- One of two blades of a helicopter's tail rotor; six a year.
- Datum: the rotor's axis, distances along the blade.
- Together the blades give 165 N of thrust in hover and 260 N at peak, at 2,533 rpm, in either direction of pitch.
- Tip radius: 520 mm at most.
- Root: a steel spindle, 14.95 mm round with flats 11 mm apart, reaches out to 135 mm along the pitch axis. Nothing of the blade may lie inside 80 mm. Three M5 screws cross the flats at 95, 110 and 125 mm.
- A flat pitch arm is held on one face by the same screws.
- A bar, 9 x 11 mm, lies inside the blade from 185 mm to its tip, held by 3 mm rivets at 215, 310 and 405 mm.
- Rain, grit and stones.

I choose a 470 mm radius and a 90 mm chord. Tip speed is 125 m/s, and hover loads the blades to 165 / (1.225 x 0.085 x 125²) = 0.10. The peak takes them to 0.16, close to stall, which needs a flight test.

A constant section lets one 6063-T6 extrusion do everything. It is symmetric, 15 mm thick, since thrust reverses. Its middle channel is drawn to match the spindle's flats with 0.3 mm of play, so pitch torque passes by shape, and the inner bar fits the same channel. Two more cells lighten it, behind 1.3 mm walls. A flat land about 14 mm wide seats the pitch arm.

A play of 0.1 mm is too small for an extrusion, whose channel may come out about 0.2 mm narrower or wider: at worst spindle and bar are 0.1 mm too thick to go in. So the channel measures 11.3 mm between its flats and 15.25 mm across its round sides, which leaves 0.1 to 0.5 mm of play. Filled epoxy takes it up, with the spindle waxed so that the blade still comes off.

Blade and bar weigh about 0.44 kg at 0.285 m, and pull with 0.44 x 0.285 x 265² = 8.8 kN. Three screws bear on two 1.85 mm walls at roughly 160 MPa. The first hole is 13 mm from the root end.

Each blade is sawn to 388 mm and drilled.

The model, in OpenSCAD:

```openscad
// Tail blade.

$fn = 96;

TAIL_R = 470;
TAIL_ROOT = 82;
TAIL_CHORD = 90;
TAIL_T = 15;
TAIL_AXIS = 30;
SHANK_D = 14.95;
SHANK_FLATS = 11;
TAIL_SCREWS = [95, 110, 125];
TAIL_RIVETS = [215, 310, 405];

function hundredths(v) = round(v * 100) / 100;
function reverse(points) = [for (k = [len(points) - 1 : -1 : 0]) points[k]];
function flip(points) = [for (p = points) [p[0], -p[1]]];

// Half the thickness of the section at a share u of the chord.
function half_thickness(u, thickness) =
    5.2 * thickness * (0.2969 * sqrt(u) - 0.126 * u - 0.3516 * pow(u, 2)
        + 0.2843 * pow(u, 3) - 0.1015 * pow(u, 4)) + 0.4 * u;

// Half a symmetric NACA section from nose to tail (x, y), the pitch axis at x = 0, with a flat land where it is thickest.
function aerofoil(chord, thickness, axis, inset = 0, span = [0, 1]) = [
    for (k = [0 : 28])
        let (u = span[0] + (span[1] - span[0]) * (1 - cos(180 * k / 28)) / 2)
        [hundredths(chord * u - axis),
         hundredths(min(half_thickness(u, thickness), thickness / 2) - inset)]
];

function closed(half) = concat(half, [for (p = reverse(half)) if (p[1] != 0) [p[0], -p[1]]]);

// Slope at the first of four points, from the cubic through them.
function end_slope(p) =
    let (
        a = norm(p[1] - p[0]),
        b = a + norm(p[2] - p[1]),
        c = b + norm(p[3] - p[2])
    )
    (p[1] - p[0]) * (b * c / (a * (b - a) * (c - a)))
    + (p[2] - p[0]) * (a * c / (b * (a - b) * (c - b)))
    + (p[3] - p[0]) * (a * b / (c * (a - c) * (b - c)));

// Settle the inner slopes m until the curvature is continuous at every point.
function settle(p, h, m, rounds = 40) =
    rounds == 0 ? m :
    let (n = len(p) - 1)
    settle(p, h, [
        for (i = [0 : n])
            i == 0 || i == n ? m[i] :
            (3 * ((p[i] - p[i - 1]) * (h[i] / h[i - 1]) + (p[i + 1] - p[i]) * (h[i - 1] / h[i]))
                - h[i] * m[i - 1] - h[i - 1] * m[i + 1]) / (2 * (h[i - 1] + h[i]))
    ], rounds - 1);

// Smooth cubic curve through the points p.
function spline(p, steps = 8) =
    let (
        n = len(p) - 1,
        h = [for (i = [0 : n - 1]) norm(p[i + 1] - p[i])],
        first = end_slope(p),
        last = -end_slope(reverse(p)),
        m = settle(p, h, [for (i = [0 : n]) i == 0 ? first : i == n ? last : [0, 0]])
    )
    concat([
        for (i = [0 : n - 1], s = [0 : steps - 1])
            let (t = s / steps)
            pow(1 - t, 2) * (1 + 2 * t) * p[i]
                + t * t * (3 - 2 * t) * p[i + 1]
                + h[i] * t * (1 - t) * ((1 - t) * m[i] - t * m[i + 1])
    ], [p[n]]);

module drill(mouths, d, depth) {
    for (mouth = mouths)
        translate(mouth)
            rotate([90, 0, 0])
                cylinder(d = d, h = depth);
}

// Smooth flanks on either side of the land.
module blade_face(half) {
    top = max([for (p = half) p[1]]);
    land = [for (k = [0 : len(half) - 1]) if (half[k][1] == top) k];
    nose = [for (k = [0 : land[0]]) half[k]];
    behind_nose = [for (k = [1 : land[0]]) half[k]];
    tail = [for (k = [land[len(land) - 1] : len(half) - 1]) half[k]];
    flank = spline(tail);
    polygon(concat(
        spline(concat(flip(reverse(behind_nose)), nose)),
        flank,
        flip(reverse(flank))
    ));
}

module cell(span) {
    half = aerofoil(TAIL_CHORD, TAIL_T, TAIL_AXIS, 1.3, span);
    polygon(closed([for (k = [0 : 7 : len(half) - 1]) half[k]]));
}

module tail_section() {
    difference() {
        blade_face(aerofoil(TAIL_CHORD, TAIL_T, TAIL_AXIS));
        for (span = [[0.06, 0.232], [0.435, 0.87]])
            cell(span);
    }
}

module shank_section(play) {
    intersection() {
        circle(d = SHANK_D + play);
        square([2 * SHANK_D, SHANK_FLATS + play], center = true);
    }
}

difference() {
    translate([0, 0, TAIL_ROOT])
        linear_extrude(height = TAIL_R - TAIL_ROOT)
            difference() {
                tail_section();
                shank_section(0.3);  // the channel may come out 0.2 narrower; filled epoxy takes up the play
            }
    drill([for (z = TAIL_SCREWS) [0, TAIL_T, z]], 5.1, 2 * TAIL_T);
    drill([for (z = TAIL_RIVETS) [0, TAIL_T, z]], 3.1, 2 * TAIL_T);
}
```
